An arc chute beside the top of a 27 kV fuse needs a bracket that carries it and feeds current to its two contact strips. Datum is the chute's rear edge, at the height of the strips' centreline, on the chute's middle plane.

The strips lie one on each side of that plane with their inner faces 4 mm apart, fixed by two 4 mm rivets 9.5 mm ahead and 5.2 mm above and below. The chute's halves are held by 5 mm rivets 8 mm ahead and 23 mm above and below. Inside the chute there is room to 19 mm ahead and 33 mm below. The support plate's top lies 48.5 mm below the datum, with two M4 screws 7 and 25 mm behind it and 10 mm to one side of the plane. A blade drags on the strips with about 6 N, and 100 A flows for a fraction of a second. 20,000 a year, outdoors.

The 4 mm between the strips decides the thickness: 4 mm steel fills it, so the rivets need no spacers. The part is blanked, bent once and galvanised.

A post 32 mm wide stands in the middle plane. Its tongue reaches 17 mm into the chute and is 63 mm tall, enough for both pairs of rivets. The foot turns to the side where the screws are. The bend has an inside radius of 4 mm, one thickness. The edges of the 4.5 mm screw holes lie only 1.75 mm from the bend, where pierced holes would be pulled out of round, so they are drilled after bending.

Strength is no issue, since 6 N at about 48 mm is only 0.3 Nm. Across the two screw holes 23 x 4 = 92 mm² of steel remains, ample for a short burst of 100 A.

The part in build123d (millimetres):

```python
"""Chute bracket.

The origin is the datum; X points ahead, Y up, and the foot turns toward -Z.
CHUTE, FOOT_Y and FOOT_SCREWS are places on the whole fuse, where Z is up.
"""

from build123d import *

MID_Z, HALF_LENGTH = 225.5, 169.5  # height of the fuse insulator's middle, and from there to its upper mounting face
TOP_Z = MID_Z + HALF_LENGTH
BRACKET_T, COPPER_T, HOOD_T = 4, 1.5, 2
BRACKET_R = 1.5 * BRACKET_T  # on the middle line
SCREW_HOLE = 4.5
RIVET_PLAY = 0.2
HOOD_TOP = COPPER_T + HOOD_T
DECK = HOOD_TOP + BRACKET_T
CHUTE = Vector(106, -32, 455)
FLANGE_L = 15
FLANGE_RIVETS, STRIP_RIVETS = [(8, 23), (8, -23)], [(9.5, 5.2), (9.5, -5.2)]
POST_W = 32
POST_TOP = 31.5
FOOT_Y = -13
FOOT_Z = TOP_Z + DECK + BRACKET_T - CHUTE.Z
FOOT_SCREWS = [(CHUTE.X - POST_W / 2 + x, -22) for x in (-9, 9)]
CUT = Mode.SUBTRACT


def rounded_line(corners, close=False):
    radii = [c[2] if len(c) > 2 else 0 for c in map(tuple, corners)]
    with BuildLine(mode=Mode.PRIVATE) as line:
        FilletPolyline([tuple(c)[:2] for c in corners], radius=radii if close else radii[1:-1], close=close)
    return line.wire()


def outline(corners):
    face = Face(rounded_line(corners, close=True))
    return face if face.normal_at().Z > 0 else -face


def cross_bar(at, d, length):
    """A cylinder along Y through (x, z)."""
    x, z = tuple(at)[:2]
    return Solid.make_cylinder(d / 2, length, Plane((x, -length / 2, z), z_dir=(0, 1, 0)))


def bent_strip(corners, t, width, corner_r):
    """A strip whose middle line lies in XZ, with rounded corners at its ends."""
    path = Plane.XZ * rounded_line(corners)
    with BuildPart(mode=Mode.PRIVATE) as strip:
        with BuildSketch(Plane(path @ 0, x_dir=(0, 1, 0), z_dir=path % 0)):
            Rectangle(width, t)
        sweep(path=path)
        fillet(strip.edges().filter_by(GeomType.LINE).filter_by(lambda e: abs(e.length - t) < 1e-4), corner_r)
    return strip.part


holes = True

level, tongue = FOOT_Z + BRACKET_T / 2, FLANGE_L + 2
with BuildPart() as bracket:
    with Locations(Pos(-POST_W / 2, 0) * Rot(0, 0, 90)):
        add(bent_strip([(0, 0), (level, 0, BRACKET_R), (level, CHUTE.Y - FOOT_Y)], BRACKET_T, POST_W, 3))
    with BuildSketch():
        add(outline([(-POST_W, -POST_TOP - 4), (0, -POST_TOP - 4), (0, -POST_TOP, 2), (tongue, -POST_TOP, 3), (tongue, POST_TOP, 3), (-POST_W, POST_TOP, 17)]))
        with Locations(FLANGE_RIVETS):
            Circle((5 + RIVET_PLAY) / 2, mode=CUT)
        with Locations(STRIP_RIVETS):
            Circle((4 + RIVET_PLAY) / 2, mode=CUT)
    extrude(amount=BRACKET_T / 2, both=True)
    if holes:
        add([Pos(0, level) * cross_bar((x - CHUTE.X, CHUTE.Y - y), SCREW_HOLE, 2 * BRACKET_T) for x, y in FOOT_SCREWS], mode=CUT)

result = bracket.part
```
